A robot's arm has a thin round shell at the shoulder, the barrel, and a steel flange inside that bears the load. I need a ring that centres the one on the other and hides what lies behind the gap to the body.

Datum is the barrel's inner end, z positive into the arm. The barrel is ABS, 91 mm bore at z = 0, widening by 3 degrees a side. The arm's flange is 86 mm in diameter and fills z = 11.5 to 17.5. Against it, from 5.5 to 11.5, sits the body's flange, 80 mm in diameter, which must come away when the arm is taken off. The body's shell ends at z = -2 with a 90 mm bore.

The welded frame may put the arm up to 1.5 mm off the body's centre. No load but handling. The inside of the gap must look white. 600 a year.

Both neighbours are round, so this is a turned ring. White ABS tube gives the colour without paint and bonds to the barrel with the same adhesive.

Outside, a cone of 3 degrees fits the barrel from z = 0 to 16.5, with 0.05 mm for the glue. Inside, a step at 11.5 rests on the flange's face, and a seat of 86.1 mm takes its rim over 5 mm. So the flange sets the centre of the barrel. It doesn't set the depth: on a 3 degree cone, the 0.05 mm for the glue lets the barrel slide 0.95 mm. Hold the barrel's end flush with the collar's shoulder at z = 0 until the glue has set. Below the step the bore is 82 mm, which passes the body's 80 mm flange when the arm comes off.

To back the gap, a spigot runs on from z = 0 to -10, so 8 mm of it stands inside the body's shell. It is 86 mm across in a 90 mm bore. The 2 mm all round take the 1.5 mm of scatter. Half-millimetre chamfers lead the spigot and the seat's outer lip in.

The part in OpenSCAD (millimetres):

```openscad
// Shoulder collar. z = 0 is the barrel's inner end: the cone lies in the barrel, the seat on the arm's flange, and the spigot stands free in the body's stub.

$fn = 360;

THIN_GLUE = 0.05;
LEAD_IN = 0.5;
SHOULDER_D = 96;
ARM_WALL = 2.5;
BARREL = 30;
BARREL_DRAFT = 3;
// a collar centres the barrel on its flange, and backs the gap between arm and body
COLLAR_D = 86;
COLLAR_BORE = 82;
COLLAR_SPIGOT = 10;
COLLAR_SEAT = 5;
CORE_D = 25;
FLANGE_T = 6;
BARREL_BORE = SHOULDER_D - 2 * ARM_WALL;
COLLAR_STEP = BARREL - CORE_D / 2 - FLANGE_T;

root = BARREL_BORE / 2 - THIN_GLUE;
top = COLLAR_STEP + COLLAR_SEAT;
seat_r = COLLAR_D / 2 + THIN_GLUE;

module collar() {
    rotate_extrude()
        polygon([
            [COLLAR_BORE / 2, -COLLAR_SPIGOT],
            [COLLAR_D / 2 - LEAD_IN, -COLLAR_SPIGOT],
            [COLLAR_D / 2, -COLLAR_SPIGOT + LEAD_IN],
            [COLLAR_D / 2, 0],
            [root, 0],
            [root + top * tan(BARREL_DRAFT), top],
            [seat_r + LEAD_IN, top],
            [seat_r, top - LEAD_IN],
            [seat_r, COLLAR_STEP],
            [COLLAR_BORE / 2, COLLAR_STEP]
        ]);
}

collar();
```
